This post carries one side of a robotic hand's wrist. Datum: the deck it stands on; x runs along the wrist's axis, y is measured from that axis, z upward.

- Wrist: a 4 mm pin at z 55, in a bush 6 mm outside, 7 long, flange 8 × 1. Palm lugs stand at x 27.7 and 35.3. The palm's stops are cut to meet flat faces at y ±6.5.
- Drive: a 4 mm axle at z 12.35 comes from −x as far as x 28.3, in an equal bush. A crank pin's head sweeps to x 23.9, never nearer than y 7.5.
- Deck: M3 × 8 screws from below, through 3 mm, at x 26.25, y ±3.5.
- Cable guide: butts at x 28, z 45.5; a 2.2 mm screw, head 4.2 × 1.8, comes from +x.
- Keep clear of a cord adjuster at x 35.2, y 3.5, radius 3.2, top at z 8.5. Its 2 mm sheath rises to z 22, then slants off toward x 25, y 16.5, z 32.5.

A rod loads the drive and wrist with up to 290 N. Fifty a year.

The wrist's bush must stand between lugs 7.6 mm apart, directly above an adjuster that the foot has to avoid. So the post is cranked: its head spans x 28 to 35, 0.3 mm from each lug, and its foot x 23 to 29.5, 2.5 mm short of the adjuster. Between z 26 and 33 both overlap in a solid 12 mm step, with 1 mm fillets in the inner corners.

The adjuster's sheath slants past the head's lower edge, at y 6.5 and z 26, with only 0.2 mm to spare, and one turn of the adjuster can lift it by 0.5 mm. That edge is drawn sharp; it must get a 1 mm chamfer, which widens the gap to 0.8 mm.

I mill it from 6061-T6 and anodise it, because two bush seats and the stop faces must keep their places. It is 13 mm deep, which gives the stops their faces and clears the crank pin by 1 mm.

If the wrist's bush took all 290 N, the 5.25 mm offset would put about 37 MPa into the foot beside the lower bush.

The wrist bush's flange and the guide's screw head are sunk from the outer side. The foot has two M3 threads 7 mm deep, for 5 mm of screw.

The part in OpenSCAD (millimetres):

```openscad
// Right post. x runs along the wrist's axis and y is measured from it; the deck lies at z -50, so add 50 for heights above it.

$fn = 96;
eps = 0.01;

// Wrist bush
WRIST_BUSH_OUTSIDE = 6;
WRIST_BUSH_FLANGE_D = 8;
WRIST_BUSH_FLANGE_T = 1;
FLANGE_PLAY = 0.4;
SEAT_LEAD_IN = 0.3;
SEAT_UNDER = 0.01;  // the wrist bush's seat is drawn that much under its reamer; the lower one at full size
CLEAR_D = 2.4;
HEAD_BORE_D = 4.6;
DOME_TOP = 215.5;
WRIST_Z = 5;
POST_DEPTH = 13;
POST_SCREW_Y = 3.5;
RIGHT_POST = [28, 35];
RIGHT_FOOT = [23, 29.5];
POST_CRANK = [26, 33];
POST_FILLET = 1;
GUIDE_Z = [-7, -2];
WRIST_SERVO = [32, 45.2, 24.7];
RING_Z = [3.5, 12];
DECK_T = [2, 2.5, 2];
TOP_DECK_T = 3;
STANDOFF = 36;
TOP_Z = RING_Z[1] + 4 * STANDOFF + DECK_T[0] + DECK_T[1] + DECK_T[2] + TOP_DECK_T;

POST_FOOT_Z = TOP_Z - DOME_TOP;  // the deck's upper face, at z -50
CRANK_Z = POST_FOOT_Z + WRIST_SERVO[2] / 2;
POST_HOLE_DEPTH = 9;
POST_THREAD = 7;
GUIDE_HEAD_DEPTH = 2;

ear = RIGHT_POST;
foot = RIGHT_FOOT;

// A bore up from z 0 with a lead-in at its mouth, open at both ends.
module reamed(d, depth) {
    r = d / 2;
    rotate_extrude()
        polygon([
            [0, -eps],
            [r + SEAT_LEAD_IN + eps, -eps],
            [r, SEAT_LEAD_IN],
            [r, depth + eps],
            [0, depth + eps]
        ]);
}

// A seat for the wrist bush, whose flange lies flush at the mouth.
module bush_seat(depth) {
    translate([0, 0, -eps])
        cylinder(d = WRIST_BUSH_FLANGE_D + FLANGE_PLAY, h = WRIST_BUSH_FLANGE_T + eps);
    translate([0, 0, WRIST_BUSH_FLANGE_T])
        reamed(WRIST_BUSH_OUTSIDE - SEAT_UNDER, depth - WRIST_BUSH_FLANGE_T);
}

// A blind threaded hole that ends in the point of a 118 degree drill.
module screw_hole(d = 3, drill = 2.5) {
    rotate_extrude()
        polygon([
            [0, -eps],
            [d / 2, -eps],
            [d / 2, POST_THREAD],
            [drill / 2, POST_THREAD],
            [drill / 2, POST_HOLE_DEPTH],
            [0, POST_HOLE_DEPTH + 0.3 * drill]
        ]);
}

// A post seen along the wrist's axis.
module post_outline() {
    translate([0, WRIST_Z])
        circle(d = POST_DEPTH);
    translate([-POST_DEPTH / 2, POST_FOOT_Z])
        square([POST_DEPTH, WRIST_Z - POST_FOOT_Z]);
}

// The post in (x, z): cranked, so that its foot stands clear of the adjusters.
module crank_profile() {
    low = POST_FOOT_Z + POST_CRANK[0];
    high = POST_FOOT_Z + POST_CRANK[1];
    bottom = POST_FOOT_Z - 5;
    top = WRIST_Z + POST_DEPTH;
    offset(r = -POST_FILLET) offset(delta = POST_FILLET)
        polygon([
            [foot[0], bottom],
            [foot[1], bottom],
            [foot[1], low],
            [ear[1], low],
            [ear[1], top],
            [ear[0], top],
            [ear[0], high],
            [foot[0], high]
        ]);
}

module post_body() {
    intersection() {
        translate([foot[0] - 1, 0, 0])
            rotate([90, 0, 90])
                linear_extrude(ear[1] - foot[0] + 2)
                    post_outline();
        rotate([90, 0, 0])
            linear_extrude(POST_DEPTH + 2, center = true)
                crank_profile();
    }
}

difference() {
    post_body();

    translate([foot[0], 0, CRANK_Z])
        rotate([0, 90, 0])
            reamed(WRIST_BUSH_OUTSIDE, foot[1] - foot[0]);

    translate([ear[1], 0, WRIST_Z])
        rotate([0, -90, 0])
            bush_seat(ear[1] - ear[0]);

    translate([ear[1], 0, (GUIDE_Z[0] + GUIDE_Z[1]) / 2])
        rotate([0, -90, 0])
            translate([0, 0, -eps]) {
                cylinder(d = CLEAR_D, h = ear[1] - ear[0] + 2 * eps);
                cylinder(d = HEAD_BORE_D, h = GUIDE_HEAD_DEPTH + eps);
            }

    for (y = [-POST_SCREW_Y, POST_SCREW_Y])
        translate([(foot[0] + foot[1]) / 2, y, POST_FOOT_Z])
            screw_hole();
}
```
